Two of these posts, 400 a year, hold the upper rail ring of a laser welder's cabinet above the lower one, beside the column that carries the beam unit. The rails are 40 mm square and leave 540 mm between them; a post may take up to 80 mm along the rail before it narrows the door opening. Each post also holds a 16 mm panel socket facing outward, 150 mm below mid-height, whose 21 mm hexagon nut and lead must be reached from inside the cabinet, and in the worst case one post carries the whole lifted weight of 420 N.

The load hardly matters: 420 N on the 360 mm² of steel left beside the holes is about 1.2 MPa. The socket decides the section. Its nut sits inside the tube, so the inner wall needs a 32 mm hole for the spanner and the lead. In a 40 mm wide tube that hole would leave 4 mm a side, most of it corner radius. I use rectangular tube, 80 x 40 x 2 mm: its depth matches the rails, and the width leaves 12 mm beside the hole.

The outer wall has a 16.5 mm hole on the same axis, 12 mm off the tube's middle. The ends are sawn square at 540 mm and close against the rails when welded. Turned half round, the same post fits the other side of the cabinet, so one drilling jig serves both.

The model, in OpenSCAD:

```openscad
// Front post.

$fn = 96;

SHEET = 2;
TUBE = 40;
TUBE_WALL = 2;
TUBE_R = 3;
DECK_Z = 720;
CASTOR_H = 88;
BAR_T = 10;
FRAME_Z = CASTOR_H + BAR_T;
RING_Z = [FRAME_Z + TUBE / 2, DECK_Z - SHEET - TUBE / 2];  // middles of the lower and upper rails
POST_H = RING_Z[1] - RING_Z[0] - TUBE;
FRONT_POST_W = 80;
POST_SOCKET = [12, -150];  // GX16
SOCKET_D = 16;
NUT_ACCESS = 32;
eps = 0.01;

module rounded_rectangle(width, height, r) {
    offset(r = r)
        square([width - 2 * r, height - 2 * r], center = true);
}

module tube_section(width = TUBE) {
    difference() {
        rounded_rectangle(width, TUBE, TUBE_R);
        rounded_rectangle(width - 2 * TUBE_WALL, TUBE - 2 * TUBE_WALL, TUBE_R - TUBE_WALL);
    }
}

// A hole through one wall of the post: side -1 is the outside, 1 the inside.
module bore(side, d) {
    translate([POST_SOCKET[0], side * (TUBE - TUBE_WALL) / 2, POST_SOCKET[1]])
        rotate([90, 0, 0])
            cylinder(d = d, h = TUBE_WALL + 2 * eps, center = true);
}

difference() {
    linear_extrude(height = POST_H, center = true)
        tube_section(FRONT_POST_W);
    bore(-1, SOCKET_D + 0.5);
    bore(1, NUT_ACCESS);  // for the socket's nut and its lead
}
```
